Design the open plate of a sterile, disposable 96-well culture set, read from above for weak light. Millimetres from the resting face's centre, z up, A1 rear left.

- Standard: footprint 127.76 × 85.48, R3.18; flange 6.10 high, ledge 1.27 minimum; 12 × 8 wells at 9 pitch, centred, mouths at z 14.35.
- Wells: 320 µl minimum, flat floor 0.25 cm² minimum.
- Loose lid: skirt 124.8 × 82.5 inside at z 6.8, 1° draft, corners R2.2, A1 corner cut 6.7. Stand-offs land at z 13.85: (±36, ±39), (±60, ±18), and a centred 6 × 4 grid at 18 pitch. Rings of 8.6 bore surround the mouths.
- Stacking: the foot drops round a rim 124.4 × 82.1, 0.7 high.

Loads: 60 N pinch across the flange, 10 N on any stand-off, 1,000 g spin on the foot with 200 µl a well. 37 °C; 500,000 yearly.

Weak light calls for opaque white walls, and cells need a surface that can be treated, so I take medical polystyrene with titanium dioxide. At 500,000 a year it is injection moulded with a straight pull.

Each well is 6.6 mm across at the floor and 10.3 mm deep: 362 µl, with 0.30 cm² flat inside the floor chamfer. Thin tubes replace a solid block, which would be 6 mm thick amid four wells and sink. Webs join the tubes and stop 1.2 mm below the mouths, so a spill has no level bridge. The corner wells' webs are 2 mm thick for the spin.

Twenty-four posts meet the lid's inner stand-offs; a flat deck meets the rest. The body, 124.2 × 81.9 mm, leaves the skirt 0.31 mm a side.

Forty ribs carry a pinch from flange to tray, and end 1.2 mm up, above the stacking rim. Fine vees give grip. The gate's recess cuts the ledge to 1.27 mm, with no margin.

CAD program (build123d, mm):

```python
"""Plate. Opaque white, so that light stays in its own well."""

from math import radians, sqrt, tan
from build123d import *

DRAFT = 1  # walls
FINE_DRAFT = 0.5  # wells, webs and ribs
ROOT_R = 0.3  # inside corners
FOOT_L, FOOT_W, FOOT_R = 127.76, 85.48, 3.18
PLATE_H = 14.35
FLANGE_H = 6.1
FOOT_WALL = 1.4
WALL = 1.1
DECK_Z = PLATE_H - 0.5  # the mouths stand proud of the deck
LEAD_IN = 0.6  # guides the lid on
GRIP_COUNT, GRIP_PITCH = 167, 0.6
GRIP_DEPTH = 0.2  # vees of 90 degrees
RECESS_W, RECESS_DEPTH = 8, 0.4  # round the gate
GATE_W, GATE_H, GATE_Z = 4, 0.9, 0.5
COLUMNS, ROWS, PITCH = 12, 8, 9
WELL_D, WELL_DEPTH = 6.6, 10.3
FLOOR_CHAMFER, MOUTH_CHAMFER = 0.2, 0.15  # the corner drains, and the mouth leads a tip in
CHIMNEY_D, LIP_D = 8.4, 7.8  # outside, at the floor and at the mouth
LIP_H, LIP_FLANK = 1.2, 8  # above the webs
WEB_R, WEB_TOP_R = 0.4, 0.47  # a web's hollow sides, which leave it 1.1 to 0.9 thick
CORNER_WEB_T = 2  # the corner wells' webs bear most in a centrifuge
FIELD_L, FIELD_W, FIELD_R = 109.2, 73.2, 3  # inside the inner wall
POCKET_INSET = 0.2  # from there to the outer pockets
POST_D, POST_PITCH = 1.8, 2 * PITCH
RIB_T, RIB_Z, RIB_SLANT = 0.9, 1.2, 30  # the ribs end above the rim of a lid below
FLOOR_Z = PLATE_H - WELL_DEPTH
WEB_Z = PLATE_H - LIP_H
LID_L, LID_W, LID_R = 127.4, 85.1, 3.5
KEY = 7.5  # the cut corner at A1
SKIRT = 1.3
PLAY = 0.3  # a side, between skirt and plate
LID_Z = FLANGE_H + 0.7  # air passes under the skirt


def keyed_outline(inset):
    """The lid's outline with its cut corner, drawn in by inset."""
    with BuildSketch() as outline:
        Rectangle(LID_L - 2 * inset, LID_W - 2 * inset)
        a1_corner = outline.vertices().sort_by(Axis((0, 0, 0), (-1, 1, 0)))[-1]
        chamfer(a1_corner, KEY - inset * (2 - sqrt(2)))
        fillet(outline.vertices(), LID_R - inset)
    return outline.sketch


def edges_at(edges, z):
    """Those of the edges that lie flat at height z."""
    return edges.filter_by(Plane.XY).filter_by_position(Axis.Z, z - 0.01, z + 0.01)


def well(height):
    """The room in one well and over its lip, from its floor at z = 0 up to height."""
    mouth = WELL_D / 2 + WELL_DEPTH * tan(radians(FINE_DRAFT))
    with BuildPart() as room:
        with BuildSketch(Plane.XZ) as section:
            Polygon((0, 0), (WELL_D / 2, 0), (mouth, WELL_DEPTH), (LIP_D / 2, WELL_DEPTH),
                    (LIP_D / 2, height), (0, height), align=None)
            chamfer(section.vertices().sort_by_distance((WELL_D / 2, 0))[0], FLOOR_CHAMFER)
            chamfer(section.vertices().sort_by_distance((mouth, WELL_DEPTH))[0], MOUTH_CHAMFER)
        revolve(axis=Axis.Z)
    return room.part


def gaps(height, end_r):
    """The gaps between the chimneys at a height above the floor. Their round ends leave the webs standing."""
    draft_gain = height * tan(radians(FINE_DRAFT))
    inset = POCKET_INSET - draft_gain + end_r
    with BuildSketch(Plane.XY.offset(FLOOR_Z + height)) as section:
        RectangleRounded(FIELD_L - 2 * inset, FIELD_W - 2 * inset, FIELD_R - inset)
        with GridLocations(PITCH, PITCH, COLUMNS, ROWS):
            Circle(CHIMNEY_D / 2 - draft_gain + end_r, mode=Mode.SUBTRACT)
        with GridLocations((COLUMNS - 1) * PITCH, (ROWS - 1) * PITCH, 2, 2), PolarLocations(PITCH / 2, 4):
            Rectangle(PITCH, CORNER_WEB_T + 2 * (end_r - draft_gain), mode=Mode.SUBTRACT)
        offset(amount=end_r)
    return section.sketch.faces().sort_by(lambda gap: tuple(round(v / PITCH) for v in gap.center()))


def pockets():
    """The dry rooms between the chimneys."""
    floors, tops = gaps(0, WEB_R), gaps(WEB_Z - FLOOR_Z, WEB_TOP_R)
    return [loft(ends, ruled=True, mode=Mode.PRIVATE) for ends in zip(floors, tops)]


def underside():
    """The hollow under the plate, which leaves its walls, well tray and ribs standing."""
    under_deck = Plane.XY.offset(DECK_Z - WALL)
    with BuildPart() as hollow:
        # The foot fits round the rim of a lid below
        with BuildSketch():
            RectangleRounded(FOOT_L - 2 * FOOT_WALL, FOOT_W - 2 * FOOT_WALL, FOOT_R - FOOT_WALL)
        extrude(amount=FLANGE_H - WALL, taper=DRAFT)
        fillet(edges_at(hollow.edges(), FLANGE_H - WALL), ROOT_R)
        with BuildSketch(Plane.XY.offset(FLANGE_H - WALL)):
            add(keyed_outline(SKIRT + PLAY + WALL))
        extrude(amount=DECK_Z - FLANGE_H, taper=DRAFT)

        # Well tray
        with BuildSketch(under_deck):
            RectangleRounded(FIELD_L + 2 * WALL, FIELD_W + 2 * WALL, FIELD_R + WALL)
        extrude(amount=FLOOR_Z - DECK_Z, taper=DRAFT, mode=Mode.SUBTRACT)
        fillet(edges_at(hollow.edges(), DECK_Z - WALL), ROOT_R)
        fillet(edges_at(hollow.edges(), FLOOR_Z - WALL), ROOT_R + WALL)

        # A rib at both ends of each column and row leads a grip on the flange into the tray
        with BuildSketch(under_deck):
            with GridLocations(PITCH, 0, COLUMNS, 1):
                Rectangle(RIB_T, FOOT_W)
        extrude(amount=RIB_Z + WALL - DECK_Z, taper=FINE_DRAFT, mode=Mode.SUBTRACT)
        with BuildSketch(under_deck):
            with GridLocations(0, PITCH, 1, ROWS):
                Rectangle(FOOT_L, RIB_T)
        extrude(amount=RIB_Z + WALL - DECK_Z, taper=FINE_DRAFT, mode=Mode.SUBTRACT)
        relief = WALL + (FLOOR_Z - WALL) * tan(radians(RIB_SLANT))
        with BuildSketch():
            RectangleRounded(FIELD_L + 2 * relief, FIELD_W + 2 * relief, FIELD_R + relief)
        extrude(amount=FLOOR_Z - WALL, taper=RIB_SLANT)
    return hollow.part


with BuildPart() as plate:
    # Flange, and the keyed upper body that the lid goes over
    with BuildSketch():
        RectangleRounded(FOOT_L, FOOT_W, FOOT_R)
    extrude(amount=FLANGE_H, taper=DRAFT)
    with BuildSketch(Plane.XY.offset(FLANGE_H)):
        add(keyed_outline(SKIRT + PLAY))
    extrude(amount=DECK_Z - FLANGE_H, taper=DRAFT)
    fillet(edges_at(plate.edges(Select.LAST), FLANGE_H), ROOT_R)
    fillet(edges_at(plate.edges(), DECK_Z), LEAD_IN)

    # Hollow below; above, the well field is sunk to the top of the webs
    add(underside(), mode=Mode.SUBTRACT)
    with BuildSketch(Plane.XY.offset(DECK_Z)):
        RectangleRounded(FIELD_L + 2 * ROOT_R, FIELD_W + 2 * ROOT_R, FIELD_R + ROOT_R)
    extrude(amount=WEB_Z - DECK_Z, taper=DRAFT, mode=Mode.SUBTRACT)
    fillet(edges_at(plate.edges(), WEB_Z), ROOT_R)

    # Chimney wells, joined by webs that end below the mouths
    add(pockets(), mode=Mode.SUBTRACT)
    with BuildSketch(Plane.XY.offset(WEB_Z)):
        with GridLocations(PITCH, PITCH, COLUMNS, ROWS):
            Circle(LIP_D / 2 + LIP_H * tan(radians(LIP_FLANK)))
    extrude(amount=LIP_H, taper=LIP_FLANK)
    with Locations((0, 0, FLOOR_Z)), GridLocations(PITCH, PITCH, COLUMNS, ROWS):
        add(well(PLATE_H), mode=Mode.SUBTRACT)

    # A post amid each four wells keeps a pressed lid off their mouths
    with BuildSketch(Plane.XY.offset(FLOOR_Z)):
        with GridLocations(POST_PITCH, POST_PITCH, COLUMNS // 2, ROWS // 2):
            Circle(POST_D / 2)
    extrude(amount=DECK_Z - FLOOR_Z, taper=FINE_DRAFT)

    # Grip flutes on both long sides, leaning with the flange's draft
    for side in (1, -1):
        with Locations(Location((0, side * FOOT_W / 2, 0), (side * DRAFT, 0, 0))):
            with GridLocations(GRIP_PITCH, 0, GRIP_COUNT, 1):
                Box(GRIP_DEPTH * sqrt(2), GRIP_DEPTH * sqrt(2), 2 * LID_Z, rotation=(0, 0, 45), mode=Mode.SUBTRACT)

    # The gate's stub stands in a recess, within the footprint and above the resting edge
    with BuildSketch(Location((FOOT_L / 2, 0, 0), (0, -DRAFT, 0))):
        Trapezoid(RECESS_W, 2 * RECESS_DEPTH, 45, rotation=90)
    extrude(amount=LID_Z, both=True, mode=Mode.SUBTRACT)
    with Locations((FOOT_L / 2, 0, GATE_Z)):
        Box(2 * RECESS_DEPTH, GATE_W, GATE_H, align=(Align.MAX, Align.CENTER, Align.MIN))

result = plate.part
```
